- Holds the fixed ring of a strain wave reducer in a robot's forearm, and carries one side of the wrist that swings round it.
- Datum: outer face of the forearm's prong, y 0, outward positive, on the bend axis.
- Prong: bore 68 mm, 16 deep; eight M3 on a 75 mm circle.
- Reducer ring: 60 mm across, 6.5 wide, seated at y −11.5, with twelve M3 on 54. Its cup, 43 mm across, turns inward from there.
- Cap over the ring: 60 mm across, in the same bore, from y −5 to 0. It carries the input shaft's outer bearing. Twelve M3 × 16 pass through cap and ring.
- Wrist bearing: bore 50, width 7, from y −25 to −18. It is pressed on at the bench, from the inner end.
- A belt pulley, 30 mm across, turns from y 8.5 outward; its hub, 10.4 mm across, starts at y 4.5.
- Load: 34 N m peak torque, about 200 N on the bearing at rest.
- Grease inside.
- 3,000 a year.

Reducer ring, prong bore and wrist bearing must share one axis, so one turned sleeve carries all three.

The bearing's 50 mm bore has to go round a 43 mm cup. A 45 mm bore gives the cup running room and leaves a journal wall of only 2.5 mm. I choose C45 steel for it: the wall stays stiff, the bearing's press fit is the same warm or cold, and short M3 threads hold well.

The journal is 50.01 mm, with a 54 mm shoulder that stops the inner ring. The body fits the prong at 67.97 mm. A flange 82 mm across and 4 thick takes the eight screws and stays clear of the pulley.

The 60 mm counterbore locates the reducer ring against a flat shoulder with its twelve threads. At 3.5 kN each they hold 12 × 3,500 × 0.15 × 0.027 = 170 N m, five times the peak.

These twelve holes are drilled 6.5 mm deep, but the floor under the ring is only 4.5 mm thick. They break out at y −16 and nick the bearing's shoulder, which keeps over four fifths of its face. Grease would creep out along dry threads, so I set the screws in medium-strength thread locker, which fills the threads and seals them. It goes on degreased threads, sparingly and behind the tip, so that none is pushed out onto the bearing. At 16 mm the screws end flush with the floor; longer ones would run toward the bearing.

The model, in FreeCAD:

```python
"""Bend housing. z runs outward along the bend axis from the forearm's middle plane; the prong's outer face, y 0 in the brief, is at z = 63."""

import math
import FreeCAD as App
import Part
from FreeCAD import Vector


def turned(profile):
    """A profile of corners (diameter, height), revolved about z."""
    points = [Vector(d / 2, 0, z) for d, z in profile]
    face = Part.Face(Part.makePolygon(points + points[:1]))
    return face.revolve(Vector(0, 0, 0), Vector(0, 0, 1), 360)


def stepped(steps, lead=0.4):
    """Corners of a run of steps (diameter, from, to), with a lead-in on each edge that stands out; a negative lead makes it a bore."""
    corners = []
    for k, (d, z0, z1) in enumerate(steps):
        before, after = (abs(lead) * (not 0 <= j < len(steps) or (d - steps[j][0]) / lead > 2.2) for j in (k - 1, k + 1))
        corners += [(d - 2 * lead, z0)] * bool(before) + [(d, z0 + before), (d, z1 - after)] + [(d - 2 * lead, z1)] * bool(after)
    return corners


def sleeve(outside, inside):
    """A round piece from the steps of its outside and of its bore."""
    return turned(stepped(outside) + stepped(inside, -0.4)[::-1])


PITCH = {3: 0.5, 4: 0.7, 5: 0.8, 6: 1, 8: 1.25, 10: 1.5, 12: 1.75, 16: 2}
CLEARANCE = {3: 3.4, 4: 4.5, 5: 5.5, 6: 6.6, 8: 9, 10: 11, 12: 13.5, 16: 18}


class Screws:
    """A set of screws with their heads up: grip is what lies under the head, at are points on the tapped face."""

    def __init__(self, m, length, grip, at):
        self.m = m
        self.length = length
        self.grip = grip
        self.at = at

    def tapped(self):
        thread = self.length - self.grip + 2 * PITCH[self.m]
        drilled = thread + 2 * PITCH[self.m]
        core = self.m - PITCH[self.m]
        hole = turned([(0, 0), (self.m, 0), (self.m, -thread), (core, -thread), (core, -drilled), (0, -drilled - 0.3 * core)])
        return [hole.translated(p) for p in self.at]

    def cleared(self):
        return [Part.makeCylinder(CLEARANCE[self.m] / 2, self.grip, p) for p in self.at]


def ring(z, pcd, count, start=0):
    """Points on a bolt circle at height z, evenly spaced."""
    angles = [math.radians(start + 360 * k / count) for k in range(count)]
    return [Vector(pcd / 2 * math.cos(a), pcd / 2 * math.sin(a), z) for a in angles]


B6810 = (50, 65, 7)
TIGHT = 0.01
SPLINE_D = 60
CUP_ROOM_D = 45
POCKET_Y = 63
BEND_SPLINE = 51.5
LEFT_BEARING_Y = 38
BEND_HOUSING_STEPS = [(B6810[0] + TIGHT, LEFT_BEARING_Y, 45), (54, 45, 47), (67.97, 47, POCKET_Y), (82, POCKET_Y, 67)]
BEND_HOUSING_BORE = [(CUP_ROOM_D, LEFT_BEARING_Y, BEND_SPLINE), (SPLINE_D, BEND_SPLINE, 67)]
BEND_HOUSING_SCREWS = Screws(3, 10, 4, ring(POCKET_Y, 75, 8, 22.5))
BEND_SPLINE_SCREWS = Screws(3, 16, 11.5, ring(BEND_SPLINE, 54, 12, 45))  # their holes break out beside the bearing: thread locker seals them, and 16 is the longest screw

housing = sleeve(BEND_HOUSING_STEPS, BEND_HOUSING_BORE)
housing = housing.cut(BEND_HOUSING_SCREWS.cleared() + BEND_SPLINE_SCREWS.tapped())

result = housing
Part.show(result)
```
